First reduction after the motor in a micro servo; 60,000 a year. The gear runs at about 8,900 rpm on a fixed 1.0 mm pin, greased, in damp air. Heights are from its wheel's underside, in mm.

The motor's acetal pinion, 9 teeth, module 0.2, 25 degrees, shift 0.3, is 3.0 away and meshes from z 0 to 0.6 with 2 N at stall; ratio 2.333. This gear then drives a 33-tooth wheel, module 0.2, shift -0.3, 4.2 away, at z 0.8 to 1.6, with 4.2 N; ratio 3.667.

Another gear on the same pin stands on top of this one, its end at z 1.8, and turns far slower. From z 1.8 a wheel of 3.645 radius, on a pin 4.65 away, reaches over it. Both gears can float by about 0.1.

Speed matters more than strength here. Glass fibre would scour the acetal pinion, which turns at 20,700 rpm, and the loads are only 2 and 4.2 N, so the gear is plain PA6. Its pinion has just 0.23 mm of rim under the roots, and damp nylon is softer, so that section needs testing at stall.

The wheel has 21 teeth and a 0.6 mm face. The 9-tooth pinion's tips lie at 1.15 mm, while the wheel above reaches to 4.65 - 3.645 = 1.0 mm from the axis. Above z 1.5 I cut the tips back to 0.9 mm, so they cannot touch when the gears float; 0.7 mm of full teeth stays in mesh.

A ring 1.45 mm across and 0.1 mm high carries the gear above, so the two rub only close to the pin. Moulded from a central gate, then drilled and reamed to 1.03 mm.

The model, in FreeCAD:

```python
"""First gear. Its spacer carries the next gear on the same pin, and its pinion's tips step back under the wheel that reaches over from the other pin."""

import math
import FreeCAD as App
import Part
from FreeCAD import Vector

PIN_LEAD_IN = 0.1
HEAD_H = 0.65
NOTCH_WALL = 0.45  # of the servo's case, over the notches for its screw heads
STAGES = [
    # module, pinion's teeth, wheel's teeth, pinion's shift in modules, backlash, face width
    (0.2, 9, 21, 0.3, 0.03, 0.6),
    (0.2, 9, 33, 0.3, 0.03, 0.8),
    (0.2, 10, 32, 0.25, 0.03, 1.4),
    (0.3, 8, 23, 0.3, 0.025, 2.3),
    (0.35, 8, 21, 0.2, 0.02, 4.15),
]
PRESSURE_ANGLE, ADDENDUM, DEDENDUM, ROOT_GAP = 25, 0.95, 1.08, 0.035
WHEEL_GAP, TIP_GAP, THRUST_GAP, END_PLAY, BORE_PLAY = 0.15, 0.1, 0.05, 0.1, 0.03
SPACER_D, SPACER_H = 1.45, 0.1
CENTRES = [module * (pinion + wheel) / 2 for module, pinion, wheel, *_ in STAGES]
FACES = [face for *_, face in STAGES]
MOTOR_L = 12
STEP_Z = HEAD_H + NOTCH_WALL
MOTOR_Z = STEP_Z + THRUST_GAP
DECK_Z = MOTOR_Z + MOTOR_L
LONG_PIN_D = 1.0
SOCKET_FLOOR = 0.35
PIN_B_SEAT = 1.15
LONG_PIN_Z = DECK_Z + SOCKET_FLOOR
FIRST_Z = LONG_PIN_Z + PIN_B_SEAT + THRUST_GAP
SECOND_Z = FIRST_Z + FACES[0] + WHEEL_GAP + THRUST_GAP
FOURTH_Z = SECOND_Z + FACES[1] + WHEEL_GAP + THRUST_GAP
FIRST_TEETH_TOP = FOURTH_Z - 2 * THRUST_GAP - END_PLAY - TIP_GAP
UP = Vector(0, 0, 1)


def polar(radius, angle):
    return Vector(radius * math.cos(math.radians(angle)), radius * math.sin(math.radians(angle)), 0)


def tip_radius(stage):
    """Of that stage's wheel."""
    module, _, teeth, shift, *_ = STAGES[stage]
    return module * (teeth / 2 + ADDENDUM - shift)


def all_round(tooth, teeth, first=0):
    """The face inside a ring of teeth."""
    edges = [edge.rotated(Vector(0, 0, 0), UP, first + k * 360 / teeth) for k in range(teeth) for edge in tooth]
    return Part.Face(Part.Wire(edges))


def gear_outline(module, teeth, shift, backlash, dedendum, first):
    """Involute spur teeth, the first one centred on the angle first; each root is one arc, tangent to both flanks."""
    alpha = math.radians(PRESSURE_ANGLE)
    pitch_r = module * teeth / 2
    base_r, tip_r, root_r = pitch_r * math.cos(alpha), pitch_r + module * (ADDENDUM + shift), pitch_r + module * shift - dedendum
    thickness = module * (math.pi / 2 + 2 * shift * math.tan(alpha)) - backlash / 2
    half_tooth = thickness / (2 * pitch_r) + math.tan(alpha) - alpha
    half_gap = math.pi / teeth - half_tooth

    def flank_angle(roll):
        return math.degrees(half_tooth - roll + math.atan(roll))

    def flank(roll, side):
        return polar(base_r * math.hypot(1, roll), side * flank_angle(roll))

    def root_depth(roll):
        """The radius that a root arc reaches if it leaves the flank at that roll angle."""
        return base_r * (1 / math.cos(roll + half_gap) - math.tan(roll + half_gap) + roll)

    end = math.sqrt((tip_r / base_r) ** 2 - 1)
    start = min((end * k / 1000 for k in range(20, 1000)), key=lambda roll: abs(root_depth(roll) - root_r))
    rolls = [start + (end - start) * k / 5 for k in range(6)]
    rising, falling = Part.BSplineCurve(), Part.BSplineCurve()
    rising.interpolate([flank(roll, -1) for roll in rolls])
    falling.interpolate([flank(roll, 1) for roll in reversed(rolls)])
    next_flank = polar(base_r * math.hypot(1, start), 360 / teeth - flank_angle(start))
    tooth = [
        rising.toShape(),
        Part.Arc(flank(end, -1), polar(tip_r, 0), flank(end, 1)).toShape(),
        falling.toShape(),
        Part.Arc(flank(start, 1), polar(root_r, 180 / teeth), next_flank).toShape(),
    ]
    return all_round(tooth, teeth, first)


def drive_way(stage):
    """The angle from a pinion to its wheel: only the second stage runs back toward the motor."""
    return 180 if stage == 1 else 0


def pinion_outline(stage):
    """A tooth lies on the line of centres."""
    module, teeth, _, shift, backlash, _ = STAGES[stage]
    return gear_outline(module, teeth, shift, backlash, module * DEDENDUM, drive_way(stage))


def wheel_outline(stage):
    """A gap lies on the line of centres."""
    module, _, teeth, shift, backlash, _ = STAGES[stage]
    return gear_outline(module, teeth, -shift, backlash, module * ADDENDUM + ROOT_GAP, drive_way(stage) + 180 + 180 / teeth)


def compound_gear(stage, length, pin_d, spacer_h=0.0):
    """The wheel of that stage at z = 0 and the next stage's pinion, on a reamed bore."""
    wheel_h, pinion_top = FACES[stage], length - spacer_h
    bore_r = (pin_d + BORE_PLAY) / 2
    gear = wheel_outline(stage).extrude(UP * wheel_h)
    pinion = pinion_outline(stage + 1).extrude(UP * (pinion_top - wheel_h))
    gear = gear.fuse(pinion.translated(UP * wheel_h))
    if spacer_h:
        gear = gear.fuse(Part.makeCylinder(SPACER_D / 2, spacer_h, UP * pinion_top))
    gear = gear.removeSplitter()
    gear = gear.cut(Part.makeCylinder(bore_r, length))
    return gear.cut(Part.makeCone(bore_r + PIN_LEAD_IN, bore_r, PIN_LEAD_IN))


def tip_relief(z, stage):
    """What a pinion gives up above z, where that stage's wheel reaches over from a pin 4.65 away."""
    outer = Part.makeCylinder(CENTRES[3], FACES[stage], UP * z)
    inner = Part.makeCylinder(CENTRES[3] - tip_radius(stage) - TIP_GAP, FACES[stage], UP * z)
    return outer.cut(inner)


gear = compound_gear(0, FOURTH_Z - THRUST_GAP - FIRST_Z, LONG_PIN_D, spacer_h=SPACER_H)
gear = gear.cut(tip_relief(FIRST_TEETH_TOP - FIRST_Z, 3))

result = gear
Part.show(result)
```
